The air inlet of a solvent bottle cap needs a housing, replaced every six months. Zero is the cap's flat PTFE top, on the port's axis; heights go up.

- Port: 1/4-28 UNF, tapped 8.5 deep. Airtight at finger torque, 100 N mm.
- Beak valve, FFKM: flange 7 x 1.2 with its underside at 21.5; below it a 5.7 collar, 1.2 long, and a 4.5 beak reaching 7.5 down. Hold and seal the flange.
- Filter: disc 13 x 0.5, underside at 32.2.
- Lid, V-0 polypropylene, joined for good: 17.4 across down to 32.3, then 16.9 narrowing to 16.7 at 31.2. It lands at 32.6 on a ring 11.6 to 14.8 across.
- Tube fittings: 7.2 high, centres 16.3 away. Fingers must reach them.

Air flow is 300 ml/min. Solvent vapour reaches the lower end. V-0 is required. Make 5,000 a year.

The lid is V-0 polypropylene, so the body is too and the two can be welded. It is injection moulded.

A stem lifts the cup 20 mm, which leaves finger room round the fittings. The stem's shoulder is dished: its outer edge sinks 0.09 mm into the PTFE over the last 36° of turn and seals without a washer.

The beak's flange sits in a 7.2 mm seat. A rim moulded upright is hot-staked over it and squeezes it by 0.2 mm, 17%.

The cup has two walls with a gap between. Solid, it would be nearly 5 mm thick and would sink. The inner wall carries the filter in a 13.3 mm seat, and its rim at 32.6 mm stops the lid, so the filter is pressed by 0.1 mm. The outer wall steps in to 17.1 mm, 0.3 less than the lid, to give an ultrasonic shear joint. Six outside recesses, open downward, give grip.

The model, in CadQuery:

```python
"""Valve body."""

from math import cos, radians, sin, tan
import cadquery as cq

DRAFT = 0.6
SLOPE = tan(radians(DRAFT))
UNF_D = 6.35
THREAD_L = 7
THREAD_LEAD = 0.6
PILOT_D = 5.2
STEM_D, STEM_TOP_D, STEM_H = 7.4, 8.2, 20.2
VENT_D, VENT_H, GAP_FOOT = 2.8, 5, 25.2
STEM_BITE = 0.09  # the stem's shoulder is dished, and seals by sinking its outer edge into the cap's PTFE top
CUP_FOOT_D, CUP_FOOT, CUP_D, CUP_EDGE, CUP_RIM_D, CUP_H = 20.6, 23.9, 21, 33.5, 18.8, 34.5
GRIP_R, GRIP_ARC, GRIP_LONG, GRIP_SHORT = 9.7, 48, 30, 25.4
LID_D = 17.4
SHEAR_D = 17.1
SHEAR_Z = 33.3
FILTER_T = 0.5
FILTER_SQUEEZE = 0.1
FILTER_Z = 32.2
CHAMBER_D, FILTER_SEAT_D, WALL_D = 11.4, 13.3, 14.6
WALL_TOP = FILTER_Z + FILTER_T - FILTER_SQUEEZE  # the rim round the filter centres it and stops the lid
BEAK_Z, BEAK_FLANGE_D, BEAK_FLANGE_T, BEAK_SEAT_D = 21.5, 7, 1.2, 5.2
STAKE_T, STAKE_BORE, STAKE_SQUEEZE, STAKE_FOOT = 0.7, 5.4, 0.2, 22.3  # a rim is hot-staked over the beak's flange


def polar(r, angle):
    return round(r * cos(radians(angle)), 6), round(r * sin(radians(angle)), 6)


def recess(section, side, z, depth):
    """A grip recess about +X: its section, between two drafted sides that close in from z."""
    outline = [polar(r, -a) for r, a in side] + [polar(r, a) for r, a in side[::-1]]
    sides = cq.Workplane("XY").workplane(offset=z).polyline(outline).close().extrude(depth, taper=DRAFT)
    return cq.Workplane("XZ").polyline(section).close().revolve(360, (0, 0, 0), (0, 1, 0)).intersect(sides)


def valve_recess(top):
    section = [(STEM_TOP_D / 2 + 0.3, STEM_H - 1), (STEM_TOP_D / 2 + 0.4, STEM_H + 0.3), (GRIP_R - 0.1, CUP_FOOT + 0.1),
               (GRIP_R - 0.1 + 1.5 * SLOPE * (top - CUP_FOOT), top), (CUP_D / 2 + 0.3, top + 1.8), (CUP_D / 2 + 0.3, STEM_H - 1)]
    side = [(3, GRIP_ARC / 2 - 5), (GRIP_R, GRIP_ARC / 2 - 4), (CUP_D / 2 + 0.5, GRIP_ARC / 2 + 2), (CUP_D, GRIP_ARC / 2 + 2)]
    return recess(section, side, STEM_H - 1, CUP_H - STEM_H)


def beak_rim(staked):
    """The rim round the beak's flange: rolled over it, or upright as moulded."""
    inner, clamp = BEAK_FLANGE_D / 2 + 0.1, BEAK_Z + BEAK_FLANGE_T - STAKE_SQUEEZE
    outer = inner + STAKE_T
    if staked:
        return [(outer, STAKE_FOOT), (outer, clamp + STAKE_T), (STAKE_BORE / 2, clamp + STAKE_T), (STAKE_BORE / 2, clamp), (inner, clamp), (inner, BEAK_Z)]
    top = clamp + STAKE_T * (outer ** 2 - STAKE_BORE ** 2 / 4) / (outer ** 2 - inner ** 2)
    return [(outer, STAKE_FOOT), (outer, top), (inner, top), (inner, BEAK_Z)]


staked = True

points = [
    (VENT_D / 2, -THREAD_L), (PILOT_D / 2, -THREAD_L), (UNF_D / 2, THREAD_LEAD - THREAD_L), (UNF_D / 2, 0), (STEM_D / 2, -STEM_BITE),
    (STEM_TOP_D / 2, STEM_H - 0.6), (STEM_TOP_D / 2 + 0.3, STEM_H + 0.1), (CUP_FOOT_D / 2, CUP_FOOT), (CUP_D / 2, CUP_EDGE), (CUP_RIM_D / 2, CUP_H),
    # lead-in, and the step of the lid's ultrasonic shear joint
    (LID_D / 2 + 0.15, CUP_H), (LID_D / 2 + 0.05, SHEAR_Z + 0.2), (SHEAR_D / 2, SHEAR_Z),
    # cored gap, and the inner wall with the filter's seat
    (SHEAR_D / 2 - 0.1, GAP_FOOT), (WALL_D / 2 + 0.1, GAP_FOOT), (WALL_D / 2, WALL_TOP), (FILTER_SEAT_D / 2, WALL_TOP),
    (FILTER_SEAT_D / 2, FILTER_Z), (CHAMBER_D / 2, FILTER_Z), (CHAMBER_D / 2 - 0.15, STAKE_FOOT),
    # seat of the beak valve, and the stem's bore
    *beak_rim(staked), (BEAK_SEAT_D / 2, BEAK_Z),
    (BEAK_SEAT_D / 2 - 0.2, VENT_H + 2), (VENT_D / 2 + 0.15, VENT_H),
]
section = (
    cq.Sketch()
    .polygon([*points, points[0]])
    .vertices(cq.selectors.NearestToPointSelector((CHAMBER_D / 2, STAKE_FOOT, 0)))
    .fillet(0.8)
    .reset()
    .vertices(cq.selectors.BoxSelector((0, GAP_FOOT - 0.1, -1), (CUP_D, GAP_FOOT + 0.1, 1)))
    .fillet(0.4)
    .reset()
)
body = cq.Workplane("XZ").placeSketch(section).revolve(360, (0, 0, 0), (0, 1, 0))

for top, angles in ((GRIP_SHORT, (120, 300)), (GRIP_LONG, (0, 60, 180, 240))):
    grip = valve_recess(top)
    for a in angles:
        body = body.cut(grip.rotate((0, 0, 0), (0, 0, 1), a))

result = body
```
